- Closes one end of a miniature table-football cabinet, ties its walls and floor together and bounces the ball back.
- Datum: centre of the cap's outer face; depths are measured inward from it.
- Walls: two, 113.2 mm over their outer faces and 30.1 mm high, ends at depth 1.6 mm. The floor lies between them, flush with their feet.
- Screws: 2.2 mm, heads 4.2 mm across, one into each wall at mid-height, depth 4.9 mm.
- Goal: its back edge is at depth 6.7 mm and it rises almost to the cabinet's top, so nothing may cover it.
- Floor opening for the ball: begins at depth 6.3 mm and must stay open from below.
- The cabinet stands on this part. Overall height 35 mm at most.
- Handled by children from 8 up; edges must be safe. It is a visible metal-look face.
- 200,000 a year.

A shallow tray grips the frame on four sides, so the two screws only have to stop it sliding off, and the top and bottom flanges keep it from pivoting on them. It is 0.8 mm aluminium 5052-H32, pierced, notched and folded in a progressive die, with inside bend radii equal to the sheet thickness.

Outside it measures 115 x 32 mm. Inside, 113.4 x 30.4 mm leaves 0.2 mm across the walls and 0.3 mm over their height, enough to push on by hand.

The flanges differ because their neighbours do. Top and bottom are 5.5 mm deep, which stops 1.2 mm short of the goal and 0.8 mm short of the floor opening. The sides are 7.2 mm deep, so the whole screw head, reaching to 7.0 mm, sits on metal. The screw holes are 2.6 mm for easy alignment.

Free flange corners are rounded to 1.5 mm for fingers. That alone would not make the edges safe: the die leaves all sheared edges square and burred, also at the notches in the cap's four corners. So the folded caps are tumbled with abrasive stones until every edge that a finger can reach is free of burrs and rounded to about 0.2 mm. The side flanges stay flat up to 7.0 mm, just enough for the screw heads. Tumbling dulls the visible face, which is therefore polished afterwards. Neighbouring flanges keep a 0.2 mm gap, so they fold without touching.

CAD program (FreeCAD, mm):

```python
"""End cap. A tray with its outer face on z = 0: x is the cabinet's height, y its width."""

import math

import FreeCAD as App
import Part
from FreeCAD import Vector

LENGTH, WIDTH, HEIGHT = 205, 115, 32
CAP_T = 0.8  # sheet, and inside radius of its bends
CAP_BEND = 2 * CAP_T
CAP_TOP, CAP_SIDE = 5.5, 7.2  # flanges, over the outside
CAP_CORNER, CAP_GAP = 1.5, 0.2  # flange corners; gap where two flanges meet
SCREW_X = LENGTH / 2 - 4.9
SCREW_HOLE = 2.6


def line(a, b):
    return Part.LineSegment(Vector(*a), Vector(*b)).toShape()


def arc(a, b, c):
    return Part.Arc(Vector(*a), Vector(*b), Vector(*c)).toShape()


parts = []

# Each pair of flanges is drawn facing x, then turned about z
for angle, span, run, flange in (
    (0, HEIGHT, WIDTH, CAP_TOP),
    (90, WIDTH, HEIGHT, CAP_SIDE),
):
    x = span / 2 - CAP_BEND  # centre of the bend
    y = -(run / 2 - CAP_BEND)
    outer = CAP_BEND * math.sqrt(0.5)
    inner = CAP_T * math.sqrt(0.5)
    profile = Part.Wire([  # web and two bends
        arc((-x - CAP_BEND, y, CAP_BEND), (-x - outer, y, CAP_BEND - outer), (-x, y, 0)),
        line((-x, y, 0), (x, y, 0)),
        arc((x, y, 0), (x + outer, y, CAP_BEND - outer), (x + CAP_BEND, y, CAP_BEND)),
        line((x + CAP_BEND, y, CAP_BEND), (x + CAP_T, y, CAP_BEND)),
        arc((x + CAP_T, y, CAP_BEND), (x + inner, y, CAP_BEND - inner), (x, y, CAP_T)),
        line((x, y, CAP_T), (-x, y, CAP_T)),
        arc((-x, y, CAP_T), (-x - inner, y, CAP_BEND - inner), (-x - CAP_T, y, CAP_BEND)),
        line((-x - CAP_T, y, CAP_BEND), (-x - CAP_BEND, y, CAP_BEND)),
    ])
    web = Part.Face(profile).extrude(Vector(0, -2 * y, 0))
    parts.append(web.rotated(Vector(0, 0, 0), Vector(0, 0, 1), angle))

    width = run - 2 * (CAP_T + CAP_GAP)
    for side in (-1, 1):
        plate = Part.makeBox(
            CAP_T,
            width,
            flange - CAP_BEND,
            Vector(side * (span - CAP_T) / 2 - CAP_T / 2, -width / 2, CAP_BEND),
        )
        corners = [
            e
            for e in plate.Edges
            if e.BoundBox.ZMin > flange - 0.01 and e.BoundBox.YLength < 0.01
        ]
        plate = plate.makeFillet(CAP_CORNER, corners)
        parts.append(plate.rotated(Vector(0, 0, 0), Vector(0, 0, 1), angle))

cap = parts[0].multiFuse(parts[1:]).removeSplitter()

screw_holes = Part.makeCylinder(
    SCREW_HOLE / 2,
    2 * WIDTH,
    Vector(0, -WIDTH, LENGTH / 2 - SCREW_X),
    Vector(0, 1, 0),
)
cap = cap.cut(screw_holes)

# Sheared edges are modelled square; tumbling after folding rounds them to about 0.2
result = cap
Part.show(result)
```
